- Carries one swivel castor under a corner of a welded robot chassis; 4 a year, one per corner.
- Datum: the castor's swivel axis, x and y pointing outward to the corner.
- Castor below: top plate 77 × 67 mm (x × y), four M8 bolts on 61.5 × 51.5 mm, with 13 mm lock nuts on top.
- Chassis above, 30 mm square steel tubes with 4 mm corner radius and their undersides in one plane: a side tube from x = 40.8 to 70.8, and an end tube from y = 65.8 to 95.8.
- The side tube ends at y = 90.8.
- Load: up to 750 N at the wheel, which trails 30 mm from the swivel in any direction.
- Indoor use, with a coated chassis.

The pad has to bridge from the castor's bolts to two tubes, so it is a flat plate welded to both. S235 suits the steel chassis, and laser cutting gives outline and holes in one step.

It measures 114 × 134 × 6 mm with its middle 12 and 22 mm outward of the swivel. That laps 28 mm under the side tube and 23 mm under the end tube. It stops 1.8 mm short of the side tube's outer face, under the tube's rounded corner, so the weld there fills a groove that is 0.7 mm open at the pad's edge. Inward it covers the whole castor plate.

If the side tube alone carried the load, 750 N at 71 mm would bend a section of 134 × 6 mm with 66 MPa, well below the yield of 235.

Four 9 mm holes take the bolts, and their nuts clear the side tube by over 2 mm. A 40 mm hole lies at the swivel. The plate is the same turned over, so one drawing serves all four corners.

CAD program (CadQuery, mm):

```python
"""Castor pad."""

import cadquery as cq

CASTOR_BOLTS = (61.5, 51.5)
PLATE_T, CASTOR_PAD, CASTOR_PAD_HOLE = 6, (114, 134), 40
CLEAR = {3: 3.4, 4: 4.5, 5: 5.5, 6: 6.6, 8: 9, 10: 10.5}

CASTOR_PAD_SHIFT = (12, 22)  # the pad's middle lies this far outward of the swivel

result = (
    cq.Workplane("XY")
    .center(*CASTOR_PAD_SHIFT)
    .rect(*CASTOR_PAD)
    .extrude(PLATE_T)
    .edges("|Z")
    .fillet(12)
    .faces(">Z")
    .workplane(origin=(0, 0, PLATE_T))
    .hole(CASTOR_PAD_HOLE)
    .faces(">Z")
    .workplane(origin=(0, 0, PLATE_T))
    .rarray(*CASTOR_BOLTS, 2, 2)
    .hole(CLEAR[8])
)
```
